- Rear wall of a gas grill's open-bottomed firebox; it also carries the rear ends of the grates.
- Datum: middle of the rim's top; y to the rear, z up.
- Side walls: inner faces at x = ±313.8, to be joined grease-tight.
- Grates: 16 mm high, to lie just below the rim. Their rear cross rods are at y = 236, and the bars end at y = 243.
- Fire side of the wall: y = 228. A hood wall stands on the rim at y = 265. A vented cover lies at y = 248.8, below z = -18.
- A support for heat plates is held by 4.2 mm sheet screws at x = ±285, z = -117.
- Sloping baffles close a duct in each lower corner, outside x = ±255 and below a 45 degree line through (±255, -189). A 19 mm gas pipe leaves through the right one at x = 290, z = -213.
- Below: a drip tray, top at z = -257; air enters over it.
- Load: a 200 N pot, 200 mm wide, near the rear.
- 2,000 a year, hot and greasy.

One sheet can be wall, grate ledge and rim if it is folded in steps, so there is no separate ledge to weld. The material is 1.2 mm stainless 304, which stands heat and grease without a coating; it is laser-cut and folded.

From the rim the sheet drops 18 mm to a ledge 17 mm wide. The 16 mm grates then lie 2 mm below the rim, and their bars end 2 mm short of the step. With the whole pot on the ledge, the bending is 200 N x 9 mm over 200 mm of sheet, about 38 MPa.

The wall ends at z = -230, which leaves 27 mm above the tray for air. Its lower corners are cut away outside x = ±263 and below z = -190. That opens the ducts, clears the gas pipe by 13 mm, and keeps an 8 mm strip for welding the baffles. Two 3.3 mm pilot holes take the heat plates' support.

The model, in CadQuery:

```python
"""Firebox back."""

import cadquery as cq

DEPTH = 530
BACK = DEPTH / 2
SHEET = 1.2
PILOT = 3.3
HANDS = (-1, 1)  # left, right
BOX_X = 315
WALL_BACK, WALL_BOTTOM, LEDGE_W, LEDGE_Z = 228, -230, 17, -18
DUCT_MOUTH = (263, -190)
HEAT_Z = -103

SCREW_DROP = 14  # from the bend of the heat plates' support, at HEAT_Z, down to the screws in its flange
HEAT_SCREW_X = 285

BEND_INNER = SHEET
BEND_OUTER = BEND_INNER + SHEET


def fillet_bends(sheet, corners, radius):
    """Round the edges along X that stand at these (y, z) corners."""
    places = [cq.Vector(0, y, z) for y, z in corners]
    return (
        sheet.edges("|X")
        .filter(lambda e: any((e.Center() - p).Length < 0.1 for p in places))
        .fillet(radius)
    )


def firebox_wall(upper, lower):
    """A wall with a ledge for the grates; its lower corners leave the ducts behind the baffles open."""
    wall = (
        cq.Workplane("YZ")
        .polyline(upper + lower[::-1])
        .close()
        .extrude(BOX_X - SHEET, both=True)
    )
    wall = fillet_bends(wall, [lower[1], upper[2], lower[3]], BEND_INNER)
    wall = fillet_bends(wall, [upper[1], lower[2], upper[3]], BEND_OUTER)
    ducts = (
        cq.Workplane("XZ")
        .pushPoints([(h * BOX_X, WALL_BOTTOM) for h in HANDS])
        .rect(2 * (BOX_X - DUCT_MOUTH[0]), 2 * (DUCT_MOUTH[1] - WALL_BOTTOM))
        .extrude(BACK, both=True)
        .edges("|Y")
        .fillet(5)
    )
    return wall.cut(ducts)


step = WALL_BACK + LEDGE_W
# the two faces of the folded sheet, as (y, z) from the top flange to the foot
upper = [(BACK, 0), (step, 0), (step, LEDGE_Z), (WALL_BACK, LEDGE_Z), (WALL_BACK, WALL_BOTTOM)]
lower = [
    (BACK, -SHEET),
    (step + SHEET, -SHEET),
    (step + SHEET, LEDGE_Z - SHEET),
    (WALL_BACK + SHEET, LEDGE_Z - SHEET),
    (WALL_BACK + SHEET, WALL_BOTTOM),
]

# pilot holes for the screws of the heat plates' support
pilots = (
    cq.Workplane("XZ", origin=(0, WALL_BACK, 0))
    .pushPoints([(h * HEAT_SCREW_X, HEAT_Z - SCREW_DROP) for h in HANDS])
    .circle(PILOT / 2)
    .extrude(8, both=True)
)

result = firebox_wall(upper, lower).cut(pilots)
```
